When a tracked robot is stuck, a crew hauls it out backwards by a 2 t bow shackle with a 16 mm pin. Design the point that the shackle grips. It stands on the hull's upright rear plate, of 4 mm steel, close to the corner with the side wall, whose outer face is 250 mm from the centreline. A service cover ends 219 mm from the centreline, and the moving track begins at 275. Reckon with 10 kN straight back, in mud and wet. Two a machine make 200 a year.

The pull should reach the side wall, since a 4 mm rear plate would bulge if it were pulled in its middle. An upright plate welded on in line with that wall does that, and 12 mm of thickness fits easily between cover and track.

I cut it by laser from S355. The outline tapers from 68 mm at the weld to a round end of 26 mm radius, so the weld is long where the load enters the hull. The hole is 24 mm and lies 36 mm behind the plate, which lets the 16 mm pin go in at an angle and gives the shackle room to swing.

Beside the hole 14 mm of metal remains on each side: 10,000 / (2 x 14 x 12) = 30 MPa. That leaves the eye itself a wide reserve for jerks. The hull's corner sets its place: the eye's middle stands 248 mm from the centreline, as the wall's does, so the wall takes the pull without a lever, at 10,000 / (68 x 4) = 37 MPa. At 236, with the whole eye on the rear plate, the pull would bend the sheets with a lever of 12 mm. If rear plate and wall shared this over the weld's 68 mm, each would see 6 x (10,000 x 12 / 2) / (68 x 4²) = 331 MPa, and mild steel yields at 235. The eye covers the corner's seam, which is ground flush there first, and is welded all round, outside to the wall itself. Its outer face is at 254, still 21 mm from the track. The shackle's pin reaches over the track's edge, but under pull it lies 40 mm behind the plate, and the track ends at 11; the crew takes the shackle off before the robot drives on. The model below draws the eye alone, without its place on the hull. Tumbling breaks the cut edges before welding and painting, so they don't chafe slings or hands.

The part in CadQuery (millimetres):

```python
"""Tow eye for a 2 t shackle. It is drawn lying flat: x points back from the hull's rear plate, y up, and the origin is in the middle of the weld,
248 from the robot's centreline and so in line with the hull's side wall"""

import math

import cadquery as cq

TOW_EYE_T = 12
TOW_EYE_REACH = 36
TOW_EYE_HOLE = 24


def polar(r, angle, x=0):
    return x + r * math.cos(math.radians(angle)), r * math.sin(math.radians(angle))


# The direction from both circles' centres to their upper common tangent
tangent_angle = math.degrees(math.acos((34 - 26) / TOW_EYE_REACH))
middle_angle = (90 + tangent_angle) / 2

eye = (
    cq.Workplane("XY")
    .moveTo(0, -34)
    .threePointArc(polar(34, -middle_angle), polar(34, -tangent_angle))
    .lineTo(*polar(26, -tangent_angle, TOW_EYE_REACH))
    .threePointArc((TOW_EYE_REACH + 26, 0), polar(26, tangent_angle, TOW_EYE_REACH))
    .lineTo(*polar(34, tangent_angle))
    .threePointArc(polar(34, middle_angle), (0, 34))
    .close()
    .moveTo(TOW_EYE_REACH, 0)
    .circle(TOW_EYE_HOLE / 2)
    .extrude(TOW_EYE_T / 2, both=True)
)

result = eye
```
